Four M4 screws hold an artificial dog's leg to the nylon column above it. Nylon won't keep a thread under lasting load, so this part receives the screws inside the column's floor.

Datum: the column's axis, at its bottom face.
- Slot: 46.6 mm wide and 6.6 mm high, its lower face 7 mm up. It is closed 23.3 mm ahead of the axis, with 7 mm corner radii there, and open to the rear. The column's outside is at about 39 mm radius.
- Screws come from below on a 48 mm circle, at 45 degrees to the slot, and reach 12.9 mm up.
- Each screw pulls 470 N permanently. The leg adds 27 N m of bending.
- Rain and puddles; the screws are stainless steel.
- Yearly need: 200.

I use 6 mm aluminium 6061-T6. It fills the slot's height with 0.6 mm to spare and gives each screw 5.9 mm of thread, about one and a half diameters. Steel would hold too, but would weigh nearly three times as much on a leg that the dog swings.

The outline is flat, so it is laser-cut, then drilled and tapped in a jig. The front is 46 mm wide with 7 mm corners to match the slot's end. The rear runs on to an arc of 36 mm radius, so the tail closes the slot's mouth yet stays about 3 mm inside the column's surface.

With about 2,500 mm² on the nylon, the four screws press it with 1,880 / 2,500 = 0.75 MPa, low enough to limit creep. Clear anodising helps to protect it from puddles and from contact with the stainless screws.

CAD program (CadQuery, mm):

```python
"""Backing plate. Takes the leg's four screws; its tail, toward +y, closes the slot.

The origin is on the column's axis; z = 0 is the plate's lower face, 7 mm above the column's bottom face.
"""

import cadquery as cq

M4 = 4
SCREW_CIRCLE = 48
PLATE_T = 6
PLATE_WIDTH = 46
PLATE_TAIL = 36
PLATE_CORNER = 7


plate = (
    cq.Workplane("XY")
    .moveTo(0, PLATE_TAIL - PLATE_WIDTH / 2)
    .rect(PLATE_WIDTH, 2 * PLATE_TAIL)
    .extrude(PLATE_T)
    .edges("|Z and <Y")
    .fillet(PLATE_CORNER)
    .intersect(cq.Workplane("XY").circle(PLATE_TAIL).extrude(PLATE_T))
)

screw_holes = (
    cq.Workplane("XY")
    .polarArray(SCREW_CIRCLE / 2, 45, 360, 4)
    .circle(M4 / 2)
    .extrude(PLATE_T)
)

result = plate.cut(screw_holes)
```
